- One sheet of one tooth in a twelve-tooth motor stator. Each tooth is a separate segment, wound from outside before the ring is closed and laser-welded along its outer joints.
- Ring: shrunk into a 36.00 bore with 0.04 of interference.
- Rotor: ten poles, 19.4 across, with a 0.3 air gap.
- Stack: 26 long, of 51 such sheets and one end sheet. It must hold together for winding.
- Flux: about 0.11 mWb a tooth, at up to 500 Hz.
- Coil: 83 turns of 0.28 wire and its paper, on a 30° pitch.
- Insulating ends: a 0.96 peg at radius 16.8, and two lugs 3.84 apart beside the tooth's tip, at radius 10.1 to 10.9.
- 30.6 million a year.

Flux sets the tooth: 0.11 mWb over 26 mm at 1.5 T needs 2.8 mm of width. The yoke carries about half of that flux each way, and at the joints it is still 1.36 mm deep, so it also stays near 1.5 T there.

Thirty million sheets a year call for a progressive die and 0.5 mm electrical steel, thin enough to limit eddy currents at 500 Hz.

- The tip is 3.8 wide on a 20 mm bore. It fits between the lugs and leaves a slot opening of about 1.4 mm.
- Three half-sheared pegs, 1 mm across and 0.25 high, clinch each sheet to the next in the die, so finished packs leave the press.
- A V-shaped tongue and groove, 0.4 deep, lines up neighbouring segments.
- The outer corners are cut back 0.2 mm, which keeps the weld seam below the 36.04 outside.
- A 1 mm hole takes the insulating end's peg.

CAD program (CadQuery, mm):

```python
"""Stator lamination."""

import math
import cadquery as cq

SLOTS = 12
SHEET_T = 0.5
STATOR_D, STATOR_BORE = 36, 20
SHRINK_FIT = 0.04
TOOTH_W, TOOTH_ROOT, SHOE_W = 2.8, 10.9, 3.8
YOKE_FLAT = 15.9  # distance of the yoke's inner flat from the axis
TONGUE = 0.4  # V-shaped tongue and groove between neighbours
WELD_GROOVE = 0.2  # keeps each joint's laser seam under the stator's outside
INTERLOCK_D, INTERLOCK_H = 1, 0.25  # half-sheared pegs that clinch each sheet to the next in the die
STATOR_INTERLOCKS = [(12.4, 0), (16.85, -2.5), (16.85, 2.5)]
PEG_R = 16.8
PEG_HOLE = 1


def polar(r, angle):
    return (r * math.cos(math.radians(angle)), r * math.sin(math.radians(angle)))


def tan(angle):
    return math.tan(math.radians(angle))


def stator_blank():
    bore, rim, edge = STATOR_BORE / 2, (STATOR_D + SHRINK_FIT) / 2, 180 / SLOTS
    middle, land = (YOKE_FLAT / math.cos(math.radians(edge)) + rim - WELD_GROOVE) / 2, edge - math.degrees(WELD_GROOVE / rim)
    tips = [(math.sqrt(bore ** 2 - (SHOE_W / 2) ** 2), side * SHOE_W / 2) for side in (-1, 1)]
    lower, upper = [
        [(TOOTH_ROOT, side * SHOE_W / 2), (TOOTH_ROOT, side * TOOTH_W / 2), (YOKE_FLAT, side * TOOTH_W / 2), (YOKE_FLAT, side * YOKE_FLAT * tan(edge)),
         polar(middle, side * edge + math.degrees(TONGUE / middle)), polar(rim - WELD_GROOVE, side * edge), polar(rim, side * land)]
        for side in (-1, 1)
    ]
    return (
        cq.Workplane("XY")
        .moveTo(*tips[0])
        .threePointArc((bore, 0), tips[1])
        .polyline(upper, includeCurrent=True)
        .threePointArc((rim, 0), lower[-1])
        .polyline(lower[-2::-1], includeCurrent=True)
        .close()
        .moveTo(PEG_R, 0)
        .circle(PEG_HOLE / 2)
        .extrude(SHEET_T)
    )


blank = stator_blank()
places = STATOR_INTERLOCKS

pegs = cq.Workplane("XY").pushPoints(places).circle(INTERLOCK_D / 2).extrude(SHEET_T + INTERLOCK_H)
recesses = cq.Workplane("XY").pushPoints(places).circle(INTERLOCK_D / 2).extrude(INTERLOCK_H)

result = blank.union(pegs).cut(recesses)
```
